A sliding hub on a light stand is locked by an M5 bolt pointing at the column tube. We need the piece between bolt and tube. Datum: tube axis, at bolt height.

The tube is aluminium, 25 mm outside, with a wall of only 0.8 mm, and must not dent. The bolt normally presses with 340 N and at worst with 1 kN. Friction on the tube puts about 70 N on the piece along the column.

The hub's cavity is 18.4 mm wide, reaches 15.3 mm from the axis, and runs from 9.3 mm below to 9.3 mm above the datum. In the middle, 8.1 mm wide, it reaches 15.8 mm.

The bolt's nut, 9.2 mm corner to corner vertically, lies 15.7 to 20.4 mm out in a slot 8.2 mm wide that is open below and reaches 20.5 mm from the axis. The piece must also stop the nut falling out. It is fitted from the bore before the tube. 20,000 a year.

A bolt tip on a 0.8 mm wall would dent it, so the force has to be spread. I make a saddle 18 mm wide and 18 mm high, hollowed to the tube's 12.5 mm radius, so it wraps about 92° of it. At 1 kN the mean pressure is 1000 / (18 × 18), about 3 MPa.

Zinc die casting suits it: the piece is small, needs hard metal under the bolt, and has a shape that forms in one pull along the bolt's direction. The sides carry 1° of draft from a parting line 12 mm from the axis.

The wall is 2.5 mm, with a 7.6 mm wide pad in the middle that makes it 3 mm where the bolt lands. Below the nut the pad runs out as a lip to 19.5 mm. Its top is 5.3 mm below the bolt's axis, the nut's lowest corner 4.6 mm, and the piece itself can sink 0.3 mm in its cavity, so the nut can drop only 1 mm. Once the tube is in, the piece cannot leave its cavity.

CAD program (CadQuery, mm):

```python
"""Hub shoe. A saddle that spreads the lock bolt's force round the thin tube. The tube shuts it in the hub, and its lip shuts in the nut"""

import cadquery as cq

DRAFT = 1
TUBES = (25, 22, 19, 16)
HUB_NUT = 15.5
SHOE_R = 15
SHOE_W = 18
SHOE_H = 18
SHOE_PAD = 7.6
SHOE_LIP = 3.7
SHOE_PARTING = (SHOE_R**2 - SHOE_W**2 / 4) ** 0.5


def block(w, h, r, x0, x1, at=(0, 0)):
    """A rounded outline at x0, drawn out to x1 with draft."""
    outline = cq.Sketch().rect(w, h).vertices().fillet(r)
    plane = cq.Plane(origin=(x0, *at), xDir=(0, 1, 0), normal=(x1 - x0, 0, 0))
    return cq.Workplane(plane).placeSketch(outline).extrude(abs(x1 - x0), taper=DRAFT)


result = (
    block(SHOE_W, SHOE_H, 1, SHOE_PARTING, 5)
    .union(block(SHOE_W, SHOE_H, 1, SHOE_PARTING, HUB_NUT))
    .intersect(cq.Workplane("XY").cylinder(SHOE_H, SHOE_R))
    .union(block(SHOE_PAD, SHOE_H, 1, SHOE_PARTING, HUB_NUT))
    .union(block(SHOE_PAD, SHOE_LIP, 1, SHOE_PARTING, HUB_NUT + 4, (0, (SHOE_LIP - SHOE_H) / 2)))
    .cut(cq.Workplane("XY").cylinder(SHOE_H, TUBES[0] / 2))
)
```
